At the foot of a truck's tiller, a piece is needed that joins the turning column to the two upright cheeks of the tiller's hinge, for 200 trucks a year. From the column's axis, with x forward, the cheeks stand at x -52 to 88, from 31 to 43 mm to each side; the column ends in a 31 mm collar, a fixed rim lies 4 mm below this piece, and a stop button on the cover limits its sweep to a radius of 125 mm. It also carries two small switches, each on two M3 screws, at (-21, 7.5) and (-21, 19.5) and at (76, 19) and (86, 19), and takes 185 N m from a push of 400 N on the handle, 0.46 m above it.

Column and cheeks are steel and never come apart, so a welded plate is the simplest joint. I use 10 mm S355, laser cut.

The hardest case is the push along the truck, which bends the plate beside the collar. If one section took it all, it would bear 185,000 / (66.7 x 10² / 6) = 166 MPa.

The plate is 152 x 98 mm and stands 6 mm past the cheeks' sides and ends, which leaves room for their fillet welds. Its corners are rounded by 14 mm, so it sweeps a radius of 101 mm and clears the stop button. The rounding leaves only 2.7 mm outside the cheeks' outer corners, so the welds stop 5 mm short of these.

The 31.3 mm hole slips over the collar and centres the plate before welding. Four M3 threads for the switches are tapped in a jig and masked when the weldment is coated.

CAD program (FreeCAD, mm):

```python
"""Yoke base."""

import FreeCAD as App
import Part
from FreeCAD import Vector

YOKE_T = 10
COLLAR_D = 31
RAISED_SCREWS = [(-21, 7.5), (-21, 19.5)]
LOWERED_SCREWS = [(76, 19), (86, 19)]
YOKE_X0 = -52
YOKE_X1 = 88
CHEEK_T = 12
ARM_W = 60
YOKE_Y = ARM_W / 2 + 1


def holes(diameter, places):
    return [Part.makeCylinder(diameter / 2, YOKE_T + 2, Vector(x, y, -1)) for x, y in places]


base = Part.makeBox(
    YOKE_X1 - YOKE_X0 + 12,
    2 * (YOKE_Y + CHEEK_T + 6),
    YOKE_T,
    Vector(YOKE_X0 - 6, -YOKE_Y - CHEEK_T - 6, 0),
)
base = base.makeFillet(14, [e for e in base.Edges if e.BoundBox.ZLength > YOKE_T / 2])
base = base.cut(holes(COLLAR_D + 0.3, [(0, 0)]) + holes(3, RAISED_SCREWS + LOWERED_SCREWS))

result = base
Part.show(result)
```
